- Live electrode, at -5 kV, that pushes a filament's electrons forward and keeps those of its ends from going sideways.
- Datum: back faces of two molybdenum blocks; y forward, z up from their tops, x from the midline, to the right as seen from the front. The blocks start at x = ±1 and carry the heating current, so the part may touch only the right-hand one.
- That block has a ledge behind, 1 mm deep, at z = -14, and above it an M3 thread at x = 10, z = -10. Its back reaches x = 24 up to z = -6, then x = 10. A screw head starts at x = 16.2.
- Filament coil: 3 mm across, x ±4.5, axis at y = 3, z = 3.5, near 2,400 °C. Gap above it: 0.25 mm.
- Earthed sheet above, underside at z = 6.75; keep 1 mm.
- Vacuum. 40 a year.

With a filament near 2,400 °C a quarter of a millimetre away, I choose molybdenum: 0.5 mm cross-rolled foil, laser-cut and folded warm, because it cracks when folded cold.

The back wall stands behind the coil. Its top folds forward into a 5 mm lip, with its underside at z = 5.25: 0.25 mm over the coil and 1 mm under the earthed sheet. A wing at each end reaches 6 mm forward, 1.5 beyond the coil, and turns back the electrons that leave sideways. The wings are 16 mm apart outside.

The foot is on the right only. It starts at x = 1.5, ends at 15, short of the screw head, and stands on the ledge, so one M3 screw holds it without letting it turn. Everything that crosses to the left stays 1 mm above that block, which is ample for the filament's few volts.

CAD program (CadQuery, mm):

```python
"""Beam former. Here z = 0 lies 13 mm above the blocks' tops, and y runs backward."""

import cadquery as cq

CLEAR = {3: 3.4, 4: 4.5, 5: 5.5, 6: 6.6}
CATHODE_ZS = (-39.5, -19)
HORN_TOP = -13
WIRE = 0.5
COIL_R = 1.25
FILAMENT_Z = HORN_TOP + 3.5
FOIL = 0.5
FOIL_W = 16
FORMER_GAP = 0.25
FORMER_TOP = FILAMENT_Z + COIL_R + WIRE / 2 + FORMER_GAP + FOIL
FORMER_REACH, FORMER_FOOT, FORMER_KNEE, FORMER_SCREW = 5, (1.5, 15), HORN_TOP + 1, (10, -23)
FORMER_W = FOIL_W - 4 * FOIL  # between the folds of its wings
WING_REACH, WING_TOP = 6, FORMER_TOP - 2.5 * FOIL  # the wings keep the electrons of the filament's ends from going sideways
BUS_H = 8
LEDGE_Z = CATHODE_ZS[1] - BUS_H


# a foil that stands on y = 0 and is folded forward at the top
hood = (
    cq.Workplane("YZ")
    .polyline([
        (0, FORMER_KNEE),
        (FOIL, FORMER_KNEE),
        (FOIL, FORMER_TOP),
        (-FORMER_REACH, FORMER_TOP),
        (-FORMER_REACH, FORMER_TOP - FOIL),
        (0, FORMER_TOP - FOIL),
    ])
    .close()
    .extrude(FORMER_W / 2, both=True)
    .edges(cq.selectors.NearestToPointSelector((0, FOIL, FORMER_TOP)))
    .fillet(2 * FOIL)
    .edges(cq.selectors.NearestToPointSelector((0, 0, FORMER_TOP - FOIL)))
    .fillet(FOIL)
)

# wings
wing_plane = cq.Workplane("XY", origin=(0, -WING_REACH, FORMER_KNEE))
wing_space = (
    wing_plane
    .rect(FOIL_W - 2 * FOIL, WING_REACH, centered=(True, False))
    .extrude(WING_TOP - FORMER_KNEE)
    .edges("|Z").edges(">Y")
    .fillet(FOIL)
)
wings = (
    cq.Workplane("XY", origin=(0, -WING_REACH, FORMER_KNEE))
    .rect(FOIL_W, WING_REACH + FOIL, centered=(True, False))
    .extrude(WING_TOP - FORMER_KNEE)
    .edges("|Z").edges(">Y")
    .fillet(2 * FOIL)
    .cut(wing_space)
)

# its foot stands on the ledge of one block only
foot = (
    cq.Workplane("XZ")
    .polyline([
        (FORMER_FOOT[0], LEDGE_Z),
        (FORMER_FOOT[1], LEDGE_Z),
        (FORMER_FOOT[1], CATHODE_ZS[1]),
        (FORMER_W / 2, CATHODE_ZS[1]),
        (FORMER_W / 2, FORMER_KNEE),
        (FORMER_FOOT[0], FORMER_KNEE),
    ])
    .close()
    .moveTo(*FORMER_SCREW)
    .circle(CLEAR[3] / 2)
    .extrude(-FOIL)
)

result = hood.union(wings).union(foot)
```
